- Keeps the open lid of an instrument case from falling backward.
- Datum: the hinge axis, seen from the side.
- Lower anchor: a 3 mm rivet in the base's metal edge, 94.3 mm in front of the axis and 8.25 mm below it.
- Upper anchor: the same rivet in the lid's edge. With the lid open at 91°, it is 10.1 mm behind the axis and 104.1 mm above it.
- Both anchors lie in one plane parallel to the case's side. A 7 mm washer goes under each rivet head.
- With the lid shut the anchors are only 19 mm apart, and the part must fold away inside.
- Load: 20 N at the lid's edge becomes 90 N here.
- Opened and shut daily; one per case, 3,000 a year.

It must pull at one lid angle and fold out of the way at all others, so a flat fabric strip does the job without a mechanism. I cut it to shape from 1 mm fabric, with the holes made in the same stroke.

The hole spacing follows from the anchors: √(104.4² + 112.4²) = 153.4 mm, so the strip comes taut just as the lid reaches 91°. The holes are 3.1 mm for 3 mm rivets. One rivet at each end lets the strip swing as the lid moves.

It is 18 mm wide and 171.4 mm long, which leaves 9 mm from each hole's centre to the end, so the rivet does not tear out easily. Across a hole, 90 N on 14.9 mm² is 6 MPa. The washers spread the clamping over the weave. The corners are rounded to 4 mm, as square ones would fray and curl.

CAD program (CadQuery, mm):

```python
"""Strap, drawn flat: origin midway between its holes, on the underside, x along its length.

The anchors are worked out in the case's own frame: origin on the ground under the case's middle, y toward the hinge, z up.
The brief's datum, the hinge axis, runs along x there at y = HINGE_Y, z = RIM_Z.
"""

from math import cos, radians
import cadquery as cq

CASE, DRAFT, RIM_Z = (458, 282), 3, 90
FRAME = 4.6
LID_OPEN, HINGE_KNUCKLE, FRAME_RIVET = 91, 2.3, 8.5  # hinges
STRAP, STRAP_Y, RIVET_HOLE = (18, 1), (49, 39), 3.1  # the strap's rivets in base and lid
HINGE_Y = CASE[1] / 2 + HINGE_KNUCKLE / cos(radians(DRAFT))
BASE = cq.Location((0, 0, RIM_Z))
LID = (
    BASE
    * cq.Location((0, HINGE_Y, 0), (1, 0, 0), -LID_OPEN)
    * cq.Location((0, -HINGE_Y, 0), (0, 1, 0), 180)
)


def wall(bearing, along):
    """On a wall of a case half at the rim's height: y up the wall, z out of it. Bearing 0 is the front."""
    return cq.Location((0, 0, 0), (0, 0, 1), bearing) * cq.Location(
        (along, -CASE[bearing % 180 == 0] / 2, 0), (1, 0, 0), 90 + DRAFT
    )


STRAP_RIVETS = [BASE * wall(90, STRAP_Y[0]), LID * wall(270, -STRAP_Y[1])]
STRAP_ENDS = [
    cq.Vector(*(place * cq.Location((0, -FRAME_RIVET, -FRAME))).toTuple()[0])
    for place in STRAP_RIVETS
]
STRAP_SPAN = STRAP_ENDS[1] - STRAP_ENDS[0]

strap = (
    cq.Workplane("XY")
    .box(STRAP_SPAN.Length + STRAP[0], STRAP[0], STRAP[1], centered=(True, True, False))
    .edges("|Z")
    .fillet(4)
    .faces(">Z")
    .workplane(origin=(0, 0, STRAP[1]))
    .rarray(STRAP_SPAN.Length, 1, 2, 1)
    .hole(RIVET_HOLE)
)

result = strap
```
